Battery electrolyte is metered into a cup and then drawn off from below, so the cup has to empty itself completely. Doses are at most 100 ml, but we want 300 ml of room under the lid.

The datum is the top face of its holder, on the axis, z up. The holder has a vertical bore of 30 mm, 20 mm deep, and a hand screw that presses on whatever sits in it at z -11. The cup must lift out for washing. A hose fitting with an M6 thread, 7 mm long, screws in from below at z -20. The lid has a round spigot of 81.9 mm that dips 8 mm into the cup and seals on its wall, and two M4 hand screws at x ±47 that reach 10 mm deep.

Keep it within 115 mm in diameter. The liquid is corrosive and spoiled by any trace of dirt. We build 60 a year.

Emptying fully and washing clean both ask for one smooth piece without seams. It is turned from 316 bar and passivated.

The bore is 82 mm for the lid's spigot, with a 2 mm deep lead-in for the seal. The lid's M4 threads, 11.5 mm deep, need metal at a radius of 47 mm, so the wall runs from 41 to 53 mm and the outside is 106 mm.

Below z 34 the bore narrows in two cones, about 42° and then 31° steep, to a 5 mm drain, so there is no flat floor to hold liquid. The rim is at z 91 and the lid dips to z 83. The straight part then holds 52.8 cm² x 4.9 cm = 259 ml and the cones about 64 ml, roughly 320 ml in all.

The neck is 29.9 mm across and 20 mm long, so it drops into the holder with 0.1 mm of play, and a 56 mm shoulder rests on top. The M6 port in its end is 9 mm deep.

The model, in FreeCAD:

```python
"""Cup. Holds 320 ml under its lid, and drains through an M6 port."""

import math
import FreeCAD as App
import Part
from FreeCAD import Vector

DOWN = Vector(0, 0, -1)
UP = Vector(0, 0, 1)
SIDES = (-1, 1)
PITCH = {3: 0.5, 4: 0.7, 5: 0.8, 6: 1, 8: 1.25}
CUP_D = 106
CUP_BORE = 82
CUP_H = 91
CUP_CONE = 26
CUP_NECK = (30, 20)
LID_SCREWS_X = 47


def facing(at, way):
    """The place whose z points along way."""
    return App.Placement(at, App.Rotation(UP, way))


def turned(profile, at=Vector(0, 0, 0), way=UP):
    """Revolves a closed profile of (diameter, height) at a place."""
    points = [Vector(d / 2, 0, z) for d, z in profile]
    face = Part.Face(Part.makePolygon(points + points[:1]))
    body = face.revolve(Vector(0, 0, 0), UP, 360)
    return body.transformed(facing(at, way).toMatrix())


def point_of(d):
    """The length of a 118 degree drill's point."""
    return d / 2 / math.tan(math.radians(59))


def blind_thread(d, depth, pitch=None):
    """The profile of a tapped hole from its mouth to the point of its tap drill."""
    pitch = pitch or PITCH[d]
    core, bottom = d - pitch, depth + 1.5 * pitch + 0.5
    return [(d, 0), (d, depth), (core, depth), (core, bottom), (0, bottom + point_of(core))]


def tapped(body, places, way, d, depth):
    for at in places:
        body = body.cut(turned([(0, 0), *blind_thread(d, depth)], at, way))
    return body


CUP_FUNNEL = 8.5
CUP = [(6, -CUP_NECK[1]), (CUP_NECK[0] - 2, -CUP_NECK[1]), (CUP_NECK[0] - 0.1, 1 - CUP_NECK[1]), (CUP_NECK[0] - 0.1, 0), (56, 0), (CUP_D, CUP_CONE), (CUP_D, CUP_H - 0.5), (CUP_D - 1, CUP_H),
       (CUP_BORE + 1.5, CUP_H), (CUP_BORE, CUP_H - 2), (CUP_BORE, 34), (25, CUP_FUNNEL), (5, CUP_FUNNEL - point_of(20)), (5, 9 - CUP_NECK[1]), (6, 9 - CUP_NECK[1])]

part = turned(CUP)
part = tapped(part, [Vector(i * LID_SCREWS_X, 0, CUP_H) for i in SIDES], DOWN, 4, 11.5)

result = part
Part.show(result)
```
